Guard for the two right-hand rotors of a 245 g racing quadcopter. Datum: midway between the motor axes, on the chassis plate; x outward, y forward, z up.

- Motors at (0, ±41): foot 17.6 mm across, rotating bell 17.8 mm. Each stands on a 1 mm metal cross with four round-ended arms, 4.4 mm wide and 16.4 mm tip to tip, at 45 degrees to the leads, which takes the screws' clamping.
- Three 1.2 mm leads leave each motor toward the body, 18 degrees off crosswise toward y = 0, and rise to z = 8.
- Propellers: 76 mm across, z = 17 to 23.6.
- Posts, 5 mm across, at (-40.5, 25) and (-40.5, -57).
- A USB plug, up to 10.6 mm wide, comes from the body along y = 0 and needs z = 0 to 11 as far as x = -3.
- A 15 N sideways push must not reach a blade. Knocks are frequent.
- Summer sun.
- 200 a year.

Two rings joined in a figure of eight brace each other and hang on two motors and two posts. Each ring has 24 flats, a 2.4 mm wall and 1.56 mm of tip gap, and spans z = 10 to 25.5, past the blades both ways. I estimate 20 N before a blade rubs, to be tested.

A 24 mm cup surrounds each motor. An 18 mm collar centres it on the foot, and a 1 mm lip under the foot's rim holds the guard down. The lip is cut out for the metal cross, so no screw squeezes plastic. A window lets the leads out.

Three spokes a ring are 2 mm wide, to spare the airflow, and taper from 11 mm deep to 4. Sleeves with a 5.4 mm bore slide over the posts. The junction's lower edge is cut to z = 11 for the USB plug.

At 200 a year a mould doesn't pay. ASA stands the sun. Printed upright on the cups, with supports, the rings take side blows along their layers.

The model, in FreeCAD:

```python
"""Right guard."""

import math
import FreeCAD as App
import Part
from FreeCAD import Vector

MOTOR_X = 50.5
MOTOR_Y = 41
ARM_INNER, ARM_OUTER = 12, 24  # slant, in degrees off crosswise, of the two edges of the chassis arm under a motor; the leads run midway
ARM_SLANT = (ARM_INNER + ARM_OUTER) / 2
POST_X = 10
POST_AFT = 16
RING_R, RING_WALL = 42.3, 2.4
RING_FLATS, RING_Z, RING_H = 24, 10, 15.5
USB_WAY, USB_WAY_X = (21, 24, 11), -13.5  # room under the rings' junction for a micro USB plug of the standard's largest size, 10.6 x 8.5
CUP_D, CUP_BORE, CUP_H = 24, 20, 14
CUP_COLLAR_D, CUP_COLLAR_H, CUP_LEAD_IN = 18, 3, 0.5  # centres the cup on the motor's foot
CUP_FLOOR, CUP_OPENING_D = 1, 15  # a lip under the rim of the motor's foot holds the guard down
CUP_WINDOW_W, CUP_WINDOW_H = 5.5, 6  # way out for the motor's leads
SPACER_ARM_W = 4.4
SPACER_PLAY = 0.2
SPOKES, SPOKE_W, SPOKE_ROOT_Z, BLEND_R = 3, 2, 3, 1.2
WEB_L, WEB_W = 25, 2  # fills the sharp crotches where the two rings meet
SLEEVE_D, SLEEVE_BORE, SLEEVE_RIB_D, SLEEVE_RIB_IN, SLEEVE_RIB_AHEAD = 7.8, 5.4, 4.4, 2.8, 1.2
MOTOR_PCD = 12
MOTOR_SCREWS = 4

ORIGIN, Z_AXIS = Vector(0, 0, 0), Vector(0, 0, 1)


def lead_angle(side, end):
    """The way that the leads take from a motor, along its chassis arm to the body."""
    return 90 + side * (90 + end * ARM_SLANT)


def revolved(points):
    """A half section (radius, height), turned about z."""
    corners = [Vector(r, 0, z) for r, z in points]
    face = Part.Face(Part.makePolygon(corners + corners[:1]))
    return face.revolve(ORIGIN, Z_AXIS, 360)


def prism(radius, height, base):
    """A prism with as many flats as a ring; the radius is to its corners."""
    corners = []
    for i in range(RING_FLATS):
        angle = 2 * math.pi * i / RING_FLATS
        corners.append(base + Vector(radius * math.cos(angle), radius * math.sin(angle), 0))
    return Part.Face(Part.makePolygon(corners + corners[:1])).extrude(Vector(0, 0, height))


def spacer_cross(width, height):
    """Four arms that end round the motor's screws."""
    a, r = MOTOR_PCD / 2, width / 2
    outline = [
        Part.LineSegment(Vector(-a, -r, 0), Vector(a, -r, 0)),
        Part.Arc(Vector(a, -r, 0), Vector(a + r, 0, 0), Vector(a, r, 0)),
        Part.LineSegment(Vector(a, r, 0), Vector(-a, r, 0)),
        Part.Arc(Vector(-a, r, 0), Vector(-a - r, 0, 0), Vector(-a, -r, 0)),
    ]
    slot = Part.Face(Part.Wire([g.toShape() for g in outline])).extrude(Vector(0, 0, height))
    start = 180 / MOTOR_SCREWS
    return slot.rotated(ORIGIN, Z_AXIS, start).fuse(slot.rotated(ORIGIN, Z_AXIS, start + 90))


def spoked_cup(end):
    """A right-hand cup about its motor's axis, with its spokes and the skin of the ring that they blend into."""
    inside, turn = RING_R - RING_WALL, lead_angle(1, end)
    bore, collar, opening = CUP_BORE / 2, CUP_COLLAR_D / 2, CUP_OPENING_D / 2
    root, height = Vector(0, 0, SPOKE_ROOT_Z), CUP_H - SPOKE_ROOT_Z

    skin = prism(inside + RING_WALL / 2, height, root).cut(prism(inside, height, root))
    spoke = Part.makeBox(inside + RING_WALL / 4, SPOKE_W, height, Vector(0, -SPOKE_W / 2, SPOKE_ROOT_Z))
    spokes = [spoke.rotated(ORIGIN, Z_AXIS, i * 360 / SPOKES) for i in range(SPOKES)]
    wheel = skin.multiFuse([Part.makeCylinder(CUP_D / 2, height, root)] + spokes).removeSplitter()
    corners = [
        e for e in wheel.Edges
        if e.BoundBox.ZLength > height / 2 and math.hypot(e.CenterOfMass.x, e.CenterOfMass.y) < inside - 0.05]
    wheel = wheel.makeFillet(BLEND_R, corners).rotated(ORIGIN, Z_AXIS, -90 * end)

    cup = wheel.cut(revolved([
        (CUP_D / 2 + BLEND_R, SPOKE_ROOT_Z), (RING_R, SPOKE_ROOT_Z), (RING_R, RING_Z), (inside - 2, RING_Z)]))
    cup = cup.fuse(Part.makeCylinder(CUP_D / 2, SPOKE_ROOT_Z)).removeSplitter()
    cup = cup.cut(revolved([
        (0, 0), (opening, 0), (opening, CUP_FLOOR), (collar, CUP_FLOOR), (collar, CUP_COLLAR_H - CUP_LEAD_IN),
        (collar + CUP_LEAD_IN, CUP_COLLAR_H), (bore, CUP_COLLAR_H), (bore, CUP_H), (0, CUP_H)]))
    cup = cup.cut(spacer_cross(SPACER_ARM_W + 2 * SPACER_PLAY, CUP_FLOOR).rotated(ORIGIN, Z_AXIS, turn))
    window = Part.makeBox(CUP_D, CUP_WINDOW_W, CUP_WINDOW_H, Vector(0, -CUP_WINDOW_W / 2, 0))
    return cup.cut(window.rotated(ORIGIN, Z_AXIS, turn)).removeSplitter()


def make_right_guard():
    """A figure of eight; its origin lies midway between the two cups."""
    centres = [Vector(0, -MOTOR_Y, 0), Vector(0, MOTOR_Y, 0)]
    sleeves = [Vector(POST_X - MOTOR_X, c.y - POST_AFT, 0) for c in centres]
    cups = [spoked_cup(end) for end in (-1, 1)]
    lift = Vector(0, 0, RING_Z)

    outer = [prism(RING_R, RING_H, c + lift) for c in centres]
    guard = outer[0].fuse(outer[1])
    for c in centres:
        guard = guard.cut(prism(RING_R - RING_WALL, RING_H, c + lift))

    added = [Part.makeBox(WEB_L, WEB_W, RING_H, Vector(-WEB_L / 2, -WEB_W / 2, RING_Z))]
    for s in sleeves:
        rib = s + lift + Vector(-SLEEVE_RIB_IN, SLEEVE_RIB_AHEAD, 0)
        added.append(Part.makeCylinder(SLEEVE_RIB_D / 2, RING_H, rib))
    added.append(Part.makeCylinder(SLEEVE_D / 2, RING_Z + RING_H, sleeves[0]))  # the rear sleeve reaches down to the plate
    added.append(Part.makeCylinder(SLEEVE_D / 2, RING_H, sleeves[1] + lift))
    guard = guard.multiFuse(added).removeSplitter()

    for centre, cup in zip(centres, cups):
        guard = guard.fuse(cup.translated(centre))
    guard = guard.removeSplitter()

    for s in sleeves:
        guard = guard.cut(Part.makeCylinder(SLEEVE_BORE / 2, RING_Z + RING_H + 2, s - Vector(0, 0, 1)))
    usb_corner = Vector(USB_WAY_X - USB_WAY[0] / 2, -USB_WAY[1] / 2, 0)
    guard = guard.cut(Part.makeBox(*USB_WAY, usb_corner))
    return guard.removeSplitter()


result = make_right_guard()
Part.show(result)
```
